We need a lid for the belt housing on the side of a linear axis. It keeps fingers and dust away from a running belt, and comes off, with a tool, when the belt is changed.

Datum: the large pulley's axis, in the plane of the housing's rim; y along the axis module, z up. The rim's outline runs from y −44 to 44 and from z −108.3 to 41.7, with 2 mm corner radii. M3 threads, 8 mm deep, stand at y ±38, z 35.7 and z −102.3. The opening inside the rim is 81 x 145 mm, with 36 mm corner radii that leave metal for the threads. The pulley turns 1.5 mm behind the rim plane.

This is the outermost face of the drive on its side, and people and cables brush past it. It should have no sharp edge and no screw head standing out. Allow for a hand pushing with 50 N in the middle. 500 a year.

A flat plate with the rim's outline is enough, if it is stiff and smooth. In aluminium 2 mm thick, 50 N in the middle of the 81 mm wide opening bends it about 0.17 x 50 x 81² / (69,000 x 2³) = 0.1 mm. The pulley is 1.5 mm away.

The blank is laser-cut from 6061-T6. Its outer edge is then milled to a 2 mm radius all round, the full thickness, so hands and cables slide over it. The holes are milled on the same vacuum plate, and the lid is anodised.

For the screws I choose ultra-low M3 heads, 0.8 mm high, in counterbores 6.5 mm wide and 0.8 mm deep. They end flush with the face and leave 1.2 mm of metal under the head. A countersunk M3 head would need nearly the whole thickness. Four screws at the given threads hold the lid.

The model, in CadQuery:

```python
"""Lid. x counts from the middle of the axis module: the rim's plane is at x = -74, and outward is -x."""

import cadquery as cq

UNDERSIDE = 80
AXIS_Z = 28.3
LID_X = -74
LID_T = 2
SIDE_R = 2
SIDE_TOP = 70 - AXIS_Z
SIDE_BOTTOM = -UNDERSIDE - AXIS_Z
SIDE_Y = 44

height = SIDE_TOP - SIDE_BOTTOM
middle = (SIDE_TOP + SIDE_BOTTOM) / 2

# the rounded block, of which the lid is the outermost slice
block = (
    cq.Workplane("XY", origin=(LID_X - LID_T, 0, middle))
    .box(LID_T - LID_X, 2 * SIDE_Y, height, centered=(False, True, True))
    .edges()
    .fillet(SIDE_R)
)
inside = (
    cq.Workplane("YZ", origin=(LID_X, 0, middle))
    .rect(2 * SIDE_Y + 10, height + 10)
    .extrude(10 - LID_X)
)

lid = (
    block.cut(inside)
    .faces("<X")
    .workplane(origin=(LID_X - LID_T, 0, middle))
    .rarray(2 * (SIDE_Y - 6), height - 2 * 6, 2, 2)
    .cboreHole(3.4, 6.5, 0.8)
)

result = lid
```
